This part ties an instrument's sliding lid to its heat sink and roofs the mains parts against spills. From the sample block's centre (x right, y back) and the bench (z), the sink's face, 150.8 x 140 mm, hangs at z = 143.5 on M4 threads at x = ±69.5, y = ±61. A tray 138 x 96 mm, with claws within 124 x 140 mm, rises from it. Rail supports stand above at x = ±123, y = -69 and 346, each on two M4 screws 9 mm apart. Locating sockets with 6 mm spigots sit at (-94, -72) and (94, 72). A 42 mm motor, with four M3 threads at 31 mm pitch, pushes with up to 79 N (52 N once friction in its screw is counted) along y at x = 0, z = 170, its face at y = 376. The chassis is 272 mm wide outside, with M4 nuts at y = 62, 200 and 340, z = 130. The deck, a plastic cover over the front of this part, is held from below by 4.2 mm tapping screws at x = ±94, y = -93, 20 and 100. M4 screws from above hold the side shells at x = ±104, y = 175 and 315, a cable clip at (51, 195) and, underneath, an exhaust duct with its own nuts at x = -34.5 and 65.5, y = 195 and 345. M3 screws hold the lid's home sensor at (0, 137) and a drag chain at x = 28.5 and 51.5, y = 243. Cables pass down through a grommet for a 30 mm hole at (99, 136). At y = -103, z = 130 a 3.5 mm tapping screw goes out through each side into a front cover. At worst the lid presses the sink down with 290 N and pulls the rails up as hard. 1,500 a year.

The lid's press and its reaction meet in this part, so one stiff sheet joins sink, rails and sockets: 2 mm galvanised steel, laser-cut and bent.

The sides turn down over the outside of the chassis and take three screws each. Liquid running over them thus falls outside the electronics. At the rear an upstand rises 7.5 mm above the surface and keeps spills from going over the back, except at its ends: it stops 6 mm short of each side, which leaves a 2 mm gap inside each chassis wall where liquid can drip in. Both gaps must be closed with silicone sealant when the plate is fitted.

The opening is a cross of two rectangles, 140 x 98 and 126 x 141 mm. It passes the tray and its claws and leaves four corners for the sink's screws.

The socket holes are reamed to 6 mm, since they set the lid's position. A tab 52 mm wide rises from the upstand for the motor. Its push bends it with 79 N x 24.5 mm; on 52 x 2 mm that is at most about 56 MPa, low for this steel.

The part in CadQuery (millimetres):

```python
"""Deck plate. It roofs supply and mains terminals; its rear upstand sends spills over the sides, outside the chassis, to the drains in the instrument's bottom cover."""

import cadquery as cq

SHELF_X = 104
SHELF_Y = [175, 315]
SOCKETS = [(-94, -72), (94, 72)]
SHEET = 2
M3_CLINCH, M4_CLINCH = 4.2, 5.4  # holes for self-clinching nuts and standoffs
CHASSIS_HALF = 136
CHEEK_NOSE = (-103, 130)
PLATE_Z, PLATE_Y, UPSTAND = 143.5, (-110, 370), 9.5  # underside of the deck plate, top of the heat sink
PLATE_TOP = PLATE_Z + SHEET
PLATE_SCREWS = [(y, 130) for y in (62, 200, 340)]
DECK_BOSSES = [(x, y) for x in (-94, 94) for y in (-93, 20, 100)]
GROMMET_AT = (99, 136)
DUCT_HALF = 79
EXHAUST_X = (-48, DUCT_HALF)
SINK = (150.8, 140)
RETAINER = (138, 96, 7.5)
CLAW_X = [-52, -18, 18, 52]
CLAW_W = 20
RAIL_X = 123
LID_TRAVEL = 214
SUPPORT = (26, 14, 30)
BUSH_BLOCK = (26, 30, 38)
BUSH_Y = [-47, 110]
SUPPORT_HOLES = [(-4.5, 0), (4.5, 0)]
SUPPORT_Y = [BUSH_Y[0] - (BUSH_BLOCK[1] + SUPPORT[1]) / 2, BUSH_Y[1] + (BUSH_BLOCK[1] + SUPPORT[1]) / 2 + LID_TRAVEL]
SOCKET_SPIGOT = (6, SHEET - 0.3)
DRIVE_Y, DRIVE_Z = 376, 170  # face and axis of the lid motor
CHAIN_X = 40
CHAIN_Y = (237, 150)
LID_BACK = 130
LID_MOTOR = 42.3, 32, 31, 3, 8, 258, 8, 22, 3.5, 10.2, 15, 16, 4, 4.5  # 0.1 N m stalls it at 52 N; when its encoder lags, the lid stops and backs off
PLATE_CLIP = (CHAIN_X + 11, 195)


def grid(dx, dy, nx=2, ny=2, at=(0, 0)):
    return [(at[0] + (i - (nx - 1) / 2) * dx, at[1] + (j - (ny - 1) / 2) * dy) for i in range(nx) for j in range(ny)]


SINK_SCREWS = grid(139, 122)
SHELF_SCREWS, EXHAUST_SCREWS = [(s * SHELF_X, y) for s in (-1, 1) for y in SHELF_Y], grid(100, 150, at=(sum(EXHAUST_X) / 2, 270))
CHAIN_FOOT = grid(23, 0, 2, 1, (CHAIN_X, CHAIN_Y[0] + 6))
SUPPORTS = [(x, y) for x in (-RAIL_X, RAIL_X) for y in SUPPORT_Y]
SUPPORT_SCREWS = [(x + dx, y + dy) for x, y in SUPPORTS for dx, dy in SUPPORT_HOLES]
LID_HOME = (0, LID_BACK + 7)


def side_plane(x):
    return cq.Workplane("YZ", origin=(x, 0, 0))


def level(z):
    return cq.Workplane("XY", origin=(0, 0, z))


def front_plane(y):
    return cq.Workplane("XZ", origin=(0, y, 0))


def holes(plane, *sizes, depth=SHEET + 1):
    """Round holes both ways from a plane, as (diameter, places). Tapped holes have the thread's major diameter."""
    for d, places in sizes:
        plane = plane.pushPoints(places).circle(d / 2).extrude(depth, both=True)
    return plane


def motor_seat(motor, at):
    return (22.4, [at]), (motor[3] + 0.4, grid(motor[2], motor[2], at=at))


h, low = CHASSIS_HALF + SHEET, PLATE_SCREWS[0][1] - 8
length = PLATE_Y[1] - PLATE_Y[0]
on_end = (True, False, False)

# plate with its two side flanges
plate = (
    cq.Workplane("XY", origin=(0, PLATE_Y[0], low))
    .box(2 * h, length, PLATE_TOP - low, centered=on_end)
    .edges("|Y and >Z").fillet(2 * SHEET)
)
inside = (
    cq.Workplane("XY", origin=(0, PLATE_Y[0], low))
    .box(2 * CHASSIS_HALF, length, PLATE_Z - low, centered=on_end)
    .edges("|Y and >Z").fillet(SHEET)
)
plate = plate.cut(inside)

# rear upstand
width, start = 2 * (h - 3 * SHEET), PLATE_Y[1] - 10
upstand = (
    cq.Workplane("XY", origin=(0, start, PLATE_Z))
    .box(width, DRIVE_Y - start, UPSTAND, centered=on_end)
    .edges("|X and >Y and <Z").fillet(2 * SHEET)
)
inside = (
    cq.Workplane("XY", origin=(0, start, PLATE_TOP))
    .box(width, DRIVE_Y - SHEET - start, UPSTAND - SHEET, centered=on_end)
    .edges("|X and >Y and <Z").fillet(SHEET)
)
plate = plate.union(upstand.cut(inside))

# tab for the lid motor
tab = cq.Workplane("XY", origin=(0, DRIVE_Y - SHEET / 2, PLATE_Z + UPSTAND)).box(
    52, SHEET, DRIVE_Z + 22 - PLATE_Z - UPSTAND, centered=(True, True, False)
)
plate = plate.union(tab)

# opening for the heat sink's retainer and claws
for dx, dy, radius in (
    (RETAINER[0] + 2, RETAINER[1] + 2, 5),
    (2 * CLAW_X[-1] + CLAW_W + 2, SINK[1] + 1, 1.5),
):
    opening = level(PLATE_Z).box(dx, dy, SHEET, centered=(True, True, False)).edges("|Z").fillet(radius)
    plate = plate.cut(opening)

plate = plate.cut(
    holes(
        level(PLATE_Z),
        (4.5, SINK_SCREWS + SUPPORT_SCREWS + EXHAUST_SCREWS),
        (SOCKET_SPIGOT[0], SOCKETS),
        (4.8, DECK_BOSSES),
        (30, [GROMMET_AT]),
        (M3_CLINCH, [LID_HOME, *CHAIN_FOOT]),
        (M4_CLINCH, [PLATE_CLIP, *SHELF_SCREWS]),
    )
)
for x in (-h, h):
    plate = plate.cut(holes(side_plane(x), (4.8, PLATE_SCREWS), (4.2, [CHEEK_NOSE])))
plate = plate.cut(holes(front_plane(DRIVE_Y), *motor_seat(LID_MOTOR, (0, DRIVE_Z))))

result = plate
```
